Each drum of a field vehicle needs an outer end that carries its torque and lets cooling air in. At the centre, the hub offers a flat face 123 mm across, a 54.7 mm spigot and five M10 threads on a 105 mm circle; a clamp ring 130 mm across lies on the outside. At the rim, an aluminium ring 593 mm across and 7.9 mm thick sits inside the drum's shell, which is 600 mm across, and the plate's inner face meets the ring's end. In half of the drums an engine fan behind it draws through a 140 mm opening. Peak torque is 640 N m, and the drum's load adds up to 3.3 kN across the axis. Hands must not get through. Drums brush against posts and stones. Build eight a year.

A flat disc joins hub and rim directly. I have it laser cut from 4.76 mm aluminium 5052, which welds to the rim ring. At 596 mm it covers the ring and stays 2 mm inside the shell's surface.

The 55 mm bore centres on the spigot, and five 11 mm holes take the bolts. Friction carries the load: 640 / 0.0525 + 3,300 = 15,500 N is needed, and five bolts at 25 kN give 19 kN at a friction of 0.15. At the edge of the hub's face the shear is about 6 MPa, so torque doesn't set the thickness. I choose it for side knocks, which only use will prove.

Air comes through three rings of round vents: 18 of 35 mm, 15 of 25 mm and 12 of 16 mm. Together they open 271 cm², against 154 cm² at the fan's opening. The largest still stops a hand.

The part in FreeCAD (millimetres):

```python
"""End plate."""

import math
import FreeCAD as App
import Part
from FreeCAD import Vector

SHEET_THICK = 4.76
CLEARANCE = {3: 3.4, 4: 4.5, 5: 5.5, 6: 6.6, 8: 9, 10: 11, 12: 13.5}
END_PLATE_D = 596
VENTS = ((18, 238, 35, -7), (15, 168, 25, 0), (12, 105, 16, 13))  # count, radius, diameter, first angle
CENTRE_BORE = 55
HUB_BOLTS = 5
HUB_BOLT_R = 52.5
HUB_BOLT_ANGLE = 35


def polar(r, angle):
    return r * math.cos(math.radians(angle)), r * math.sin(math.radians(angle))


def circle_of(r, count, first=0):
    return [polar(r, first + 360 / count * k) for k in range(count)]


def holes(d, spots):
    """Cylinders for round holes through the sheet."""
    return [Part.makeCylinder(d / 2, SHEET_THICK + 2, Vector(x, y, -1)) for x, y in spots]


HUB_BOLT_SPOTS = circle_of(HUB_BOLT_R, HUB_BOLTS, HUB_BOLT_ANGLE)

plate = Part.makeCylinder(END_PLATE_D / 2, SHEET_THICK)
cutters = holes(CENTRE_BORE, [(0, 0)])
cutters += holes(CLEARANCE[10], HUB_BOLT_SPOTS)
for count, r, d, first in VENTS:
    cutters += holes(d, circle_of(r, count, first))
plate = plate.cut(cutters)

result = plate
Part.show(result)
```
